- Presses a toothed belt into the grooves of an anchor block, so that the teeth can't climb out under a pull of 209 N.
- Datum: the anchor's grooved face and the belt's mid-width (height 0).
- The belt is 15 mm wide, and its back stands 1.18 mm off the face. Eight teeth lie on the anchor, over a length of 25 mm.
- The anchor reaches from height -8 to 14.5. It has M3 threads 7 mm apart at height 10.
- The anchor is screwed to a carriage, with its top in a pocket, and travels with it. The carriage's underside is at height 13.
- Guide blocks stand 6.4 mm from the grooved face, and screw heads must clear them too.
- It is put on with the belt already in place. 400 a year.

- **Grip by shape, not by feel.** A land above the belt bears on the anchor and is 1.1 mm high. The belt's back stands at 1.18 mm, so tightening the screws squeezes it by 0.08 mm and no more, whoever does it.
- **Thickness:** 3 mm over the belt and 4.1 mm at the land. An M3 button head adds 1.65 mm, which makes 5.75 of the 6.4 mm before the guide blocks.
- **Height:** from -8, just past the belt's lower edge, to 12.8, which leaves 0.2 mm under the carriage.
- **Length:** 25 mm, so all eight teeth are covered.
- **Holes:** two of 3.4 mm through the land, where the screws clamp metal on metal and the belt isn't pierced.
- **Process:** milled from 6061 and anodised. The step between land and belt face is the one size that matters, and both levels are cut in the same setting.

CAD program (FreeCAD, mm):

```python
"""Belt keeper, drawn with its belt side down: height runs along Y from the belt's mid-width, and Z points away from the anchor's grooved face."""

import FreeCAD as App
import Part
from FreeCAD import Vector

DOWN = Vector(0, 0, -1)
SIDES = (1, -1)
CLEAR = {3: 3.4, 4: 4.5, 5: 5.5, 6: 6.6, 8: 9}  # ISO 273, medium

ANCHOR_L = 25
ANCHOR_FOOT = -8
KEEPER_Z, KEEPER_T, KEEPER_SCREW = (ANCHOR_FOOT, 12.8), 3, (3.5, 10)
KEEPER_LAND_Z, KEEPER_LAND = 7.8, 1.1  # the land bears on the anchor above the belt, which is squeezed by 0.08
KEEPER_HOLES = [Vector(s * KEEPER_SCREW[0], KEEPER_SCREW[1], KEEPER_LAND + KEEPER_T) for s in SIDES]


def outline(corners):
    """A flat shape through corners (u, v)."""
    points = [Vector(-ANCHOR_L / 2, u, v) for u, v in corners]
    return Part.Face(Part.makePolygon(points + points[:1]))


(foot, top), back = KEEPER_Z, KEEPER_LAND + KEEPER_T
profile = outline([(foot, KEEPER_LAND), (KEEPER_LAND_Z, KEEPER_LAND), (KEEPER_LAND_Z, 0), (top, 0), (top, back), (foot, back)])
keeper = profile.extrude(Vector(ANCHOR_L, 0, 0))
for place in KEEPER_HOLES:
    keeper = keeper.cut(Part.makeCylinder(CLEAR[3] / 2, KEEPER_LAND + KEEPER_T, place, DOWN))

result = keeper
Part.show(result)
```
